In the middle of a meter socket's insulating block, between the four live jaws, we want a small metal mounting place. It offers four 4 mm holes, each 11 mm from the centre, on the x and y axes, with 3 mm of free height behind them for the ends of fixings. Nothing is mounted there on delivery, so it carries no working load.

Datum is the centre of the block's front face. The block has 4.5 mm holes at x 0, y ±37. M4 screws come through them from behind and stand 4 mm out of the face.

Live copper lies on the same face to the left and right, from x ±27 outwards and from y ±18 outwards. A live bar crosses above y 66.5. Keep 12.7 mm from all of it.

The socket sits in an outdoor box. 15,000 a year.

Distance to live copper shapes this plate. Over most of its length it is 25 mm wide, which leaves 27 - 12.5 = 14.5 mm on each side. Only the middle, within 9 mm of the centre, widens to 33 mm, where there is no copper alongside. At 33 mm throughout, the gap would shrink to 10.5 mm, less than the 12.7 mm asked for. The plate is 102 mm long, so its upper end stays 15.5 mm from the crossing bar.

It is stamped from 2.5 mm galvanised steel DX51D. The middle is pressed up by 3 mm to give the free height behind the four holes, and both ends lie flat on the block.

The M4 screws come from behind, so the plate has to hold their threads. Collars drawn up at y ±37 make these 4.1 mm long instead of 2.5 mm, about the full length that the screws stand out. No loose nuts are needed.

CAD program (OpenSCAD, mm):

```openscad
// Centre plate.

$fn = 96;

PLATE_T = 2.5;
PLATE_SCREW_Y = 37;
M4_COLLAR = 1.6;
eps = 0.01;

low = PLATE_T / 2;
high = PLATE_T / 2 + 3;
quarter = [[16.5, 9], [12.5, 13], [12.5, 46], [7.5, 51]];

function reversed(points) = [for (i = [len(points) - 1 : -1 : 0]) points[i]];

// Points of one half, followed by their mirror image.
function both_sides(half) = concat(half, [for (p = reversed(half)) [-p.x, p.y]]);

// A polygon with rounded corners.
module outline(points, radius) {
    offset(r = -radius) offset(r = 2 * radius) offset(delta = -radius)
        polygon(points);
}

// Section of bent sheet along a centre line, with this inside radius.
// The sheet is the upper side of a closed band, which runs on below z = 0.
module strip(points, thickness, radius) {
    depth = 20;
    closed = concat(points, [[points[len(points) - 1].x, -depth], [points[0].x, -depth]]);
    difference() {
        offset(delta = thickness / 2) outline(closed, radius + thickness / 2);
        offset(delta = -thickness / 2) outline(closed, radius + thickness / 2);
    }
}

// Bent sheet, longer than the plate and trimmed to its outline.
module sheet() {
    intersection() {
        rotate([90, 0, 90])
            linear_extrude(40, center = true)
                strip(both_sides([[60, low], [24, low], [19, high]]), PLATE_T, PLATE_T);
        translate([0, 0, -1])
            linear_extrude(11)
                outline(both_sides(concat([for (p = reversed(quarter)) [p.x, -p.y]], quarter)), 1);
    }
}

module hole() {
    translate([0, 0, -eps]) cylinder(r = 2, h = 10);
}

difference() {
    union() {
        sheet();
        // Collars, rooted inside the sheet.
        for (y = [-PLATE_SCREW_Y, PLATE_SCREW_Y])
            translate([0, y, PLATE_T / 2])
                cylinder(r = (4 + PLATE_T) / 2, h = PLATE_T / 2 + M4_COLLAR);
    }
    for (a = [0 : 90 : 270])
        rotate([0, 0, a]) translate([11, 0, 0]) hole();
    for (y = [-PLATE_SCREW_Y, PLATE_SCREW_Y])
        translate([0, y, 0]) hole();
}
```
